A pinion drives the toothed ring of a robot's turntable, and fingers must be kept out of the mesh. The guard stands on the cart's fixed top plate, 10 mm aluminium that can be tapped.

From the turntable's axis, with heights from the plate's upper face:
- The pinion's centre is at 240 mm. It measures 88 mm over its teeth and reaches 36 mm up.
- The ring measures 408 mm over its teeth and turns with the table. Its underside is 14 mm up.
- The table's underside is 46 mm up and turns too.
- A fixed guard ring stands on the plate, 455 mm from the axis, and ends 6 mm under the table.

The guard must leave the mesh free and touch nothing that moves. It carries no load beyond a push by hand. The pinion is fitted first, and the guard must come off upward for greasing while the table is away. Twelve a year, in a dry, dusty warehouse.

Everything round the pinion moves except the plate below, so the guard is an upright collar, open toward the ring. At twelve a year a mould makes no sense. Nylon powder printing gives the collar, its opening and its feet in one piece of PA12, which is then painted.

The collar is 94 mm inside and 102 mm outside. That leaves 3 mm of air round the pinion and a 4 mm wall. It is 42 mm high, so the table passes 4 mm above it.

The opening is cut to a radius of 208 mm about the turntable's axis. The collar's two edges therefore follow the ring at 4 mm from its teeth.

The opening runs down to the plate, as the guard could not otherwise be lifted past the ring's teeth. That leaves 14 mm under the ring, through which a finger can reach the mesh, so this guard alone does not keep fingers out. The guard ring does: its gap of 6 mm lets in no more than a fingertip, and the mesh lies some 250 mm further in. With the table away the mesh lies open from above, so the pinion must not be driven until the guard ring and the table are both in place.

Two ears, 4 mm thick and 18 mm wide, take M4 screws 58 mm to each side of the pinion's centre. There they are clear of the ring, and a key reaches them from above.

CAD program (CadQuery, mm):

```python
"""Pinion guard. It stands round the pinion, and ends 4 mm from the table and from the ring's teeth.
Heights count from the ground: the plate's upper face is at z = 322"""

import cadquery as cq

CLEARANCE = {2.5: 2.9, 3: 3.4, 4: 4.5, 5: 5.5, 6: 6.6, 8: 9}

CART_TOP = 322
SLEW_MODULE = 4
SLEW_TEETH = 100
PINION_TEETH = 20
PINION_X = SLEW_MODULE * (SLEW_TEETH + PINION_TEETH) / 2
GUARD_SCREWS = [(0, -58), (0, 58)]
TABLE_TOP, TABLE = 380, 12

tip = SLEW_MODULE * (PINION_TEETH + 2)
pinion = cq.Workplane("XY", origin=(PINION_X, 0, CART_TOP))
ring = cq.Workplane("XY", origin=(0, 0, CART_TOP))

guard = pinion.circle((tip + 14) / 2).extrude(TABLE_TOP - TABLE - 4 - CART_TOP)
flange = pinion.slot2D(2 * 58 + 18, 18, 90).extrude(4)

result = (
    guard.union(flange)
    .cut(pinion.circle((tip + 6) / 2).extrude(TABLE_TOP - CART_TOP))
    .cut(ring.circle(SLEW_MODULE * (SLEW_TEETH + 2) / 2 + 4).extrude(TABLE_TOP - CART_TOP))
    .cut(pinion.pushPoints(GUARD_SCREWS).circle(CLEARANCE[4] / 2).extrude(4))
)
```
